- Job: closes the front of a pneumatic cylinder, feeds air to the front chamber and houses the rod's pressure seal. 2,000 a year.
- Datum: its front face, on the cylinder's axis; distances run rearward.
- In front: a cover 17.2 mm across, with a pilot 13.02 mm across and 5 mm long that enters this part for good. A 2 x 4 mm spring pin crosses that joint at 2.5 mm, 90° from the air port.
- Rod: 4.96 mm. Its lip seal, 5 x 9 x 2.3 mm, lies against the pilot's end.
- Barrel: steel tube, 16 mm bore, 17.2 mm outside, starting at 16.5 mm; a permanent, tight joint, with an O-ring 14 x 1 mm.
- Air fitting: M5 x 0.8 at 11 mm, with a 7.8 mm washer seated 7.5 mm from the axis.
- Urethane stop ring: 12.2 mm across, its foot 12.8 mm; back at 30.5 mm.
- Air at 0.7 MPa; 141 N along the axis.

Nearly everything here is round about one axis, so I turn it from free-cutting brass bar and nickel plate it. Only the port and the pin's hole are cut afterwards.

The front bore is 13 mm before plating and 12.99 mm after, which gives the pilot 0.03 mm of press. It is 5.1 mm deep, so the faces meet before the pilot bottoms. Behind it a 9 mm recess takes the seal from the open end; no one has to fold a small seal into a closed groove.

The barrel is too thin to thread. A groove 15.3 mm across and 1.1 mm wide lets its end be rolled in, with the O-ring's groove inboard. The rolled lip bears on 16 mm², so 141 N makes 9 MPa.

A 6.5 mm gallery round the rod carries air from the port to the chamber. At the rear an undercut seat, 12 mm at its neck and wider at its floor, holds the stop ring's foot without glue.

The part in FreeCAD (millimetres):

```python
"""Rod cover."""

import FreeCAD as App
import Part
from FreeCAD import Vector

BORE = 16
BODY_D = 17.2
EDGE = 0.3
SMALL_EDGE = 0.2
DUST_COVER_L = 17
ROD_COVER_L = 16.5
PORT_LEAN = 51
DUST_LEAN = PORT_LEAN + 90
FRONT_PORT_X = 28
M5 = (5, 0.8)
PORT_FACE_R, PORT_FACE_D = 7.5, 9
SPIGOT_D = BORE - 0.05
ROD_SPIGOT_L = 15
SPIGOT_LEAD = 1
CRIMP_D = 15.3
CRIMP_W = 1.1
COVER_RING_AT = 2.5
COVER_GROOVE_D = 14.4
COVER_GROOVE_W = 1.5
GALLERY_D = 6.5
BUMPER_SEAT_D = 12
BUMPER_SUNK = 1
DOVETAIL, DOVETAIL_L = 0.6, 0.7
ROD_SEAL = (5, 9, 2.3)
SEAL_GROOVE_W = 2.5
JOINT_D = 13
JOINT_L = 5
JOINT_DEEP = 5.1
JOINT_PIN_D, JOINT_PIN_L, JOINT_PIN_Z = 2, 4, JOINT_L / 2
ORIGIN = Vector(0, 0, 0)
UP = Vector(0, 0, 1)
ALONG_X = Vector(1, 0, 0)


def half_section(corners):
    """The half section of a round piece, from its corners as (diameter, z)."""
    points = [Vector(d / 2, 0, z) for d, z in corners]
    return Part.Face(Part.makePolygon(points + points[:1]))


def solid_section(outline):
    return half_section([(0, outline[0][1]), *outline, (0, outline[-1][1])])


def revolve(section):
    return section.revolve(ORIGIN, UP, 360)


def broken(d, z0, z1, edge=EDGE):
    """The outline of a cylinder with both edges chamfered."""
    return [(d - 2 * edge, z0), (d, z0 + edge), (d, z1 - edge), (d - 2 * edge, z1)]


def bore(d, z0, z1):
    return Part.makeCylinder(d / 2, z1 - z0, Vector(0, 0, z0))


def lead_in(d, z, way, size=EDGE):
    """A chamfer at the mouth z of a bore that runs on along way."""
    return revolve(solid_section([(d + 2 * size, z), (d, z + way * size)]))


def groove(root_d, z0, width):
    return revolve(half_section([(root_d, z0), (2 * BODY_D, z0), (2 * BODY_D, z0 + width), (root_d, z0 + width)]))


def cross_hole(d, z, x0, x1):
    start = Vector(x0, 0, z)
    hole = Part.makeCylinder(d / 2, x1 - x0, start, ALONG_X)
    # the seam goes to the side, where the port face runs out of the body
    return hole.rotated(start, ALONG_X, 90)


def port(z):
    return [cross_hole(PORT_FACE_D, z, PORT_FACE_R, BODY_D), cross_hole(M5[0], z, 0, BODY_D)]


def cover_outline(length, spigot):
    end = length + spigot
    return [*broken(BODY_D, 0, length), (SPIGOT_D, length), (SPIGOT_D, end - SPIGOT_LEAD), (SPIGOT_D - SPIGOT_LEAD, end)]


def dovetail(d, z0, z1):
    return [(d + DOVETAIL, z0), (d, z0 + DOVETAIL_L), (d, z1)]


def cover_body(length, spigot):
    """Body, spigot, rolling groove, O-ring groove and the bumper's seat."""
    body = revolve(solid_section(cover_outline(length, spigot)))
    body = body.cut(groove(CRIMP_D, length, CRIMP_W))
    body = body.cut(groove(COVER_GROOVE_D, length + COVER_RING_AT, COVER_GROOVE_W))
    body = body.cut(revolve(solid_section(dovetail(BUMPER_SEAT_D, length + spigot - BUMPER_SUNK, length + spigot))))
    body = body.cut(lead_in(BUMPER_SEAT_D, length + spigot, -1, SMALL_EDGE))
    return body.removeSplitter()


JOINT_PIN_FLOOR = BODY_D / 2 - JOINT_PIN_L

cover = cover_body(ROD_COVER_L, ROD_SPIGOT_L)
joint_pin = cross_hole(JOINT_PIN_D, JOINT_PIN_Z, JOINT_PIN_FLOOR, BODY_D)
for tool in [
    bore(GALLERY_D, 0, ROD_COVER_L + ROD_SPIGOT_L),
    bore(JOINT_D, 0, JOINT_DEEP),
    lead_in(JOINT_D, 0, 1),
    bore(ROD_SEAL[1], 0, JOINT_L + SEAL_GROOVE_W),
    lead_in(ROD_SEAL[1], JOINT_DEEP, 1),
    *port(FRONT_PORT_X - DUST_COVER_L),
    joint_pin.rotated(ORIGIN, UP, DUST_LEAN - PORT_LEAN),
]:
    cover = cover.cut(tool)

result = cover.removeSplitter()
Part.show(result)
```
